This piece passes a robot joint's torque from its gear to the next link: 330 Nm at peak, 415 Nm when the brake slips. Datum is the gear ring's face.

- Gear ring: 110 mm outside, sixteen M5 threads 10 mm deep on a 100 mm circle.
- Link: a socket of 139 mm bore, its mouth 0.5 mm below the datum and 13 mm deep. Twelve radial M5 screws at mid-depth reach in to 61.8 mm radius. A slot midway between two of them takes a 3 mm locating pin.
- Motor shaft: its 20 mm nose needs a 28 × 4 mm seal directly below the datum.
- Wire tube: 16 mm, on the axis, held below the seal. Its 19 mm collar lies inside the seal and needs a square stop.
- A sealing ring of 141.2 mm bore surrounds the socket's mouth.

Grease on the gear side. Yearly need: 2,000.

Everything lies on one axis, so the flange is turned from bar, then drilled and tapped.

A 138.95 mm spigot fills the socket's 13 mm, and a 141 mm lip stops on its mouth, inside the sealing ring. On the other side a 1.2 mm deep recess centres the gear ring. Below it come the 28 mm seal pocket and a 16 mm bore, 9.5 mm long, for the tube; the pocket's floor squares the tube's collar.

Sixteen M5 screws at 7 kN each, with friction 0.15, hold 16 × 7,000 × 0.15 × 0.05 m = 840 Nm, twice the slip torque. Their heads press with about 210 MPa, which is why I choose 7075-T6 and not a softer alloy. The heads are sunk 5.5 mm, and 8 mm of metal stays under them.

The twelve radial holes are tapped blind. They end 2.7 mm short of the counterbores. A 3 mm hole holds the locating pin.

The model, in build123d:

```python
"""Large output flange. Screwed to the circular spline; its spigot goes into the neighbour's socket.
The circular spline is the brief's gear ring: its face, the datum, lies at z = -1.5, and the link lies below it."""

from math import cos, radians, sin, tan
from types import SimpleNamespace
from build123d import *

SHOULDER_OFFSET = 176
PITCH = {2: 0.4, 3: 0.5, 4: 0.7, 5: 0.8, 6: 1, 8: 1.25, 12: 1.75}
CORE = {3: 2.5, 4: 3.3, 5: 4.2, 6: 5, 8: 6.8}
CLEAR = {3: 3.4, 4: 4.5, 5: 5.5, 6: 6.6, 8: 8.5}
COUNTERBORE = {3: 6.5, 4: 8, 5: 10, 6: 11, 8: 14}
SLIP = 0.025
BOND = 0.03
LEAD_IN = 0.5
GAP = 2  # from a housing's end to its neighbour's socket
BAND_THICK = 1.5
FLANGE_LIP = 1  # the output flange stops on the socket's end with it
OUTPUT_Z = -1.5  # face of the circular spline
RIM_SLOPE = 17
GEAR_SCREWS = 12
SEAL_WIDTH = 4
WAVE_HEIGHT = 1
CLOCK_D, CLOCK_LENGTH, CLOCK_PROUD, CLOCK_ANGLE = 3, 8, 2.5, 180  # the pin that lets a spigot into its socket one way only
CAM_SHOULDER, NOSE_STEP, NOSE_SEAL = 1.5, 1, 4  # on the radius: the wave generator's stop, the step down to the nose, the nose seal
STAR_RISE, STAR_THICK, BOARD_RISE = 6, 2.8, 14  # the rises are from the rear bearing
LINING_THICK = 0.6
PRESSURE_THICK = 1.5
FLAT_DEPTH = 1
DISC_SPRING_CONE = 0.2  # what is left of its cone as fitted: it works on the level top of its curve
CIRCLIP_GROOVE = 1.3
CIRCLIP_COLLAR = 1.5
BOARD_THICK = 1.6
STANDOFF = 14
COVER_THICK = 1.5
DISC_RISE, DISC_HUB, RING_RISE, RING_HUB = 2, 4, 7, 4.2  # above the board, and the height of each with its hub
ARM_BUS = SimpleNamespace(name="Arm", wire="AWG20", thin="AWG22", fuse=20, d=4.2)


def socket_size(name, r, length, wall, screw, count, screw_length):
    """A socket takes a spigot by a ring of countersunk screws, which a rubber band hides."""
    s = SimpleNamespace(**locals())
    s.seat_r = r - BAND_THICK
    s.bore_r = s.seat_r - wall
    s.seat = length + 0.5  # length of the band's seat
    s.head_r = s.seat_r - 0.25  # the heads lie just under the band
    s.thread = screw_length - wall + 0.25 + 2 * PITCH[screw]
    s.angles = [(k + 0.5) * 360 / count for k in range(count)]
    return s


def joint_size(**sizes):
    """A joint in its own frame: z runs from the output end to the cap, and the side port points along x."""
    j = SimpleNamespace(**sizes)
    j.r, j.screw = j.socket.r, j.socket.screw
    j.port_r, j.inner_r = j.r - 1, j.r - j.wall
    j.port = Pos(j.port_x, 0, j.port_z) * Rot(0, 90, 0)
    j.rim_z = j.port_z + j.port_r + 2 - j.r * tan(radians(RIM_SLOPE))
    j.rim = Plane(Pos(0, 0, j.rim_z) * Rot(0, -RIM_SLOPE, 0))
    j.cap_edge = j.port_z + j.r + 8.5
    j.ring_z = j.screw + 1  # under the heads of the gear's screws
    j.deck_z = j.gear_z + j.plate
    j.relief_r = j.spline_r + 0.5
    j.sill_z = j.ring_z + j.gear_screw_length + 1
    j.shaft_r, j.bearing_r, j.bearing_width = j.bearing[1] / 2, j.bearing[2] / 2, j.bearing[3]
    j.rear_seat_r = j.bearing_r + BOND / 2  # bonded, as a warm housing would let go of a press
    j.front_z = j.gear_z + 1 + SEAL_WIDTH + WAVE_HEIGHT
    j.stack_z = j.front_z + j.bearing_width + 1 + j.overhang
    j.rear_z = j.stack_z + j.stack + j.overhang + 1
    j.back_z = j.rear_z + 4
    j.hub_z = j.rear_z + j.bearing_width + 2.5
    j.seat_z = j.rear_z + j.bearing_width
    j.star_z = j.seat_z + STAR_RISE
    j.guide_floor, j.guide_z = j.rear_z + 2, j.star_z - 1
    j.lining_z = j.star_z - LINING_THICK, j.star_z + STAR_THICK
    j.pressure_z = j.lining_z[0] - PRESSURE_THICK, j.lining_z[1] + LINING_THICK
    j.clutch_z, j.groove_z = j.pressure_z[0] - j.disc_spring[0] - DISC_SPRING_CONE, j.pressure_z[1] + PRESSURE_THICK
    j.tail_z = j.groove_z + CIRCLIP_GROOVE + CIRCLIP_COLLAR
    j.board_z = j.seat_z + BOARD_RISE
    j.board_top = j.board_z + BOARD_THICK
    j.board_r = j.inner_r - 2
    j.cover_z = j.board_top + STANDOFF
    j.boss_z = j.cover_z + COVER_THICK + j.cap_standoff
    j.shaft_top, j.tube_top = j.board_top + DISC_RISE + DISC_HUB, j.board_top + RING_RISE + RING_HUB
    j.flange_z = -GAP - j.socket.length
    j.tail_r, j.flat_r = j.star_seat_r - 0.5, j.star_seat_r - FLAT_DEPTH
    j.cam_r = j.shaft_r - CAM_SHOULDER
    j.nose_r = j.cam_r - NOSE_STEP
    j.nose_seal_r = j.nose_r + NOSE_SEAL
    j.post_angles = [(k + 0.5) * 360 / j.posts for k in range(j.posts)]
    j.gear_angle = (j.post_angles[0] + 180 / GEAR_SCREWS) % (360 / GEAR_SCREWS)  # the gear's screws lie between the posts
    j.spline_angles = [k * 360 / j.spline_places for k in range(j.spline_places) if j.spline_places == 16 or k % 5 != 2]  # SHG units: 16 threads, in size 17 on 20 places
    return j


LARGE_SOCKET = socket_size("Large", r=75.5, length=13, wall=4.5, screw=5, count=12, screw_length=12)
LARGE = joint_size(
    name="Large", shell="Large", socket=LARGE_SOCKET, port_z=81, port_x=SHOULDER_OFFSET - GAP - 81, blend=9, crown=6, cap_round=7, posts=6, post_r=64,
    wall=4, cap_wall=2.5, cap_standoff=18, plate=4, pin_r=34, ribs=(90, 150, 210, 270),
    gear=32, gear_r=71, gear_z=36, gear_circle_r=66, gear_screw_length=45, spline_r=55, spline_circle_r=50, spline_places=16, spline_screw_length=16, gear_grams=3100,
    stator_r=47, stator_bore_r=28, stack=26, overhang=8, motor="3.7 Nm", stator_grams=700, rotor_grams=300,
    bearing=("6005", 25, 47, 12), seal_r=16, tube_r=8, encoder_r=20, set_angle=210, pin="Long",
    star_seat_r=11.5, clutch_r=17, disc_spring=(0.65, 1.6, 405, 2.5), data={"tube": (46, 55), "port": (53, 13)},  # the spring's thickness, free height, force and grams
    plugs={"tube": (42, 300), "port": (40, 0), "motor": (44, 120)}, lead_angle=135, outlet="port",  # radius and angle
    buses={"tube": ARM_BUS, "port": ARM_BUS}, motor_amps=15.6, motor_wire="AWG18", cooled=True)
UP = (Align.CENTER, Align.CENTER, Align.MIN)
CUT = Mode.SUBTRACT


def polar(r, angle, z=0):
    return Vector(r * cos(radians(angle)), r * sin(radians(angle)), z)


def half_section(*corners):
    """Half the section of a round piece, from (radius, z) corners. A third number chamfers the corner, or rounds it if a fourth value follows."""
    points = []
    for k, corner in enumerate(corners):
        here = Vector(corner[:2])
        if len(corner) == 3:
            points += [here + (Vector(other[:2]) - here).normalized() * corner[2] for other in (corners[k - 1], corners[(k + 1) % len(corners)])]
        else:
            points.append(here)
    with BuildSketch(Plane.XZ) as section:
        Polygon(*points, align=None)
        for r, z, radius, _ in (corner for corner in corners if len(corner) == 4):
            fillet(section.vertices().sort_by_distance((r, z))[0], radius)
    return section.sketch


def drum(r, z0, z1, mode=Mode.ADD):
    with Locations((0, 0, z0)):
        Cylinder(r, z1 - z0, align=UP, mode=mode)


def drill_depth(d, thread):
    return thread + 3 * PITCH[d]


def tapped(d, thread):
    """Blind tapped holes down from the current places."""
    depth = drill_depth(d, thread)
    add(revolve(half_section((0, 0), (d / 2, 0), (d / 2, -thread), (CORE[d] / 2, -thread), (CORE[d] / 2, -depth), (0, -depth)), mode=Mode.PRIVATE), mode=CUT)


def radial_places(s, r):
    """Where a socket's screws cross radius r, each looking outward; z = 0 is the socket's end face."""
    return [Rot(0, 0, angle) * Pos(r, 0, -s.length / 2) * Rot(0, 90, 0) for angle in s.angles]


def clock_place(r, z, turn=0):
    """Where a clocking pin crosses radius r, looking outward."""
    return Rot(0, 0, CLOCK_ANGLE + turn) * Pos(r, 0, z) * Rot(0, 90, 0)


SEAL_FLOOR_Z = OUTPUT_Z - SEAL_WIDTH  # in the output flange: the nose seal and the wire tube's collar lie on it


def flange_screw_z(j):
    return j.flange_z + j.screw + 0.5


def spline_screws(j, z=0):
    return [Pos(polar(j.spline_circle_r, angle, z)) for angle in j.spline_angles]


j = LARGE

s = j.socket
with BuildPart() as flange:
    revolve(half_section(
        (j.tube_r, j.flange_z), (s.bore_r - SLIP, j.flange_z, LEAD_IN), (s.bore_r - SLIP, -GAP), (s.bore_r + FLANGE_LIP, -GAP),
        (s.bore_r + FLANGE_LIP, -0.3), (j.spline_r, -0.3, 0.3), (j.spline_r, OUTPUT_Z), (j.nose_seal_r, OUTPUT_Z, 0.3),
        (j.nose_seal_r, SEAL_FLOOR_Z), (j.tube_r, SEAL_FLOOR_Z, 0.3)))
    with Locations(*spline_screws(j)):
        drum(CLEAR[s.screw] / 2, j.flange_z, 0, CUT)
        drum(COUNTERBORE[s.screw] / 2, j.flange_z, flange_screw_z(j), CUT)
    with Locations(*[Pos(0, 0, -GAP) * spot for spot in radial_places(s, s.bore_r)]):
        tapped(s.screw, s.thread)
    with Locations(clock_place(s.bore_r, -GAP - s.length / 2)):
        drum(CLOCK_D / 2, CLOCK_PROUD - CLOCK_LENGTH - 1, 0, CUT)

result = flange.part
```
